Inside the elbow pocket of a robot's lower arm, a guard is wanted over the machined middle of the hub, where a cable trunk passes. The hub has a flat seat 177 mm across, milled 2 mm deep into the cast floor, with three M6 threads, 120° apart on a 150 mm circle; around it a ring of screw-head recesses starts 90 mm from the same centre. A plate on the seat thus has a free radius of 88.5 mm. The hub is closed behind the seat, so the guard holds back neither oil nor pressure and carries no load. The yearly need is 300, for use in oil mist.

With no pressure behind it, the guard can be a flat plate without a seal groove. Laser cutting from mild steel sheet makes outline and holes in one step and needs no tool; powder coating protects it from rust.

I use 5 mm sheet, which lies flat under three screws. The outline has three lobes, one for each screw. They reach 88 mm from the centre, so they stay on the seat, 0.5 mm inside its rim and 2 mm clear of the screw recesses. Between them the edge draws in to 55 mm, which saves some weight but leaves parts of the seat bare.

The 6.6 mm holes sit 75 mm out, with about 10 mm of steel between hole and edge. Lobes and hollows run into each other through round curves, so the outline has no sharp corner near the cables. The laser still leaves sharp edges along both faces, and the program draws them square: they must be broken by 0.4 mm all round before coating.

CAD program (CadQuery, mm):

```python
"""Hub cover."""

import math
import cadquery as cq

CLEAR = {3: 3.4, 4: 4.5, 5: 5.5, 6: 6.6, 8: 9, 10: 11, 12: 13.5, 16: 17.5}
LOBES = [90, 210, 330]
THICKNESS = 5
LOBE_AT, LOBE_RADIUS = 54, 34
BEND_AT, BEND_RADIUS = 103, 48  # hollow bends between the lobes


def polar(radius, angle):
    return radius * math.cos(math.radians(angle)), radius * math.sin(math.radians(angle))


def on_circle(centre, radius, angle):
    """The point at this angle of a circle round centre."""
    u, v = polar(radius, angle)
    return centre[0] + u, centre[1] + v


# half the angle of a lobe's arc, up to the straight flank that touches lobe and bend
u, v = polar(BEND_AT, 60)
u -= LOBE_AT
half = math.degrees(math.atan2(v, u) - math.acos((LOBE_RADIUS + BEND_RADIUS) / math.hypot(u, v)))

outline = cq.Workplane("XY").moveTo(*on_circle(polar(LOBE_AT, LOBES[0]), LOBE_RADIUS, LOBES[0] - half))
for a in LOBES:
    lobe, bend = polar(LOBE_AT, a), polar(BEND_AT, a + 60)
    if a != LOBES[0]:
        outline = outline.lineTo(*on_circle(lobe, LOBE_RADIUS, a - half))
    outline = (
        outline
        .threePointArc(polar(LOBE_AT + LOBE_RADIUS, a), on_circle(lobe, LOBE_RADIUS, a + half))
        .lineTo(*on_circle(bend, -BEND_RADIUS, a + half))
        .threePointArc(polar(BEND_AT - BEND_RADIUS, a + 60), on_circle(bend, -BEND_RADIUS, a + 120 - half))
    )

result = (
    outline.close()
    # cover screws
    .pushPoints([polar(150 / 2, a) for a in LOBES])
    .circle(CLEAR[6] / 2)
    .extrude(THICKNESS)
)
```
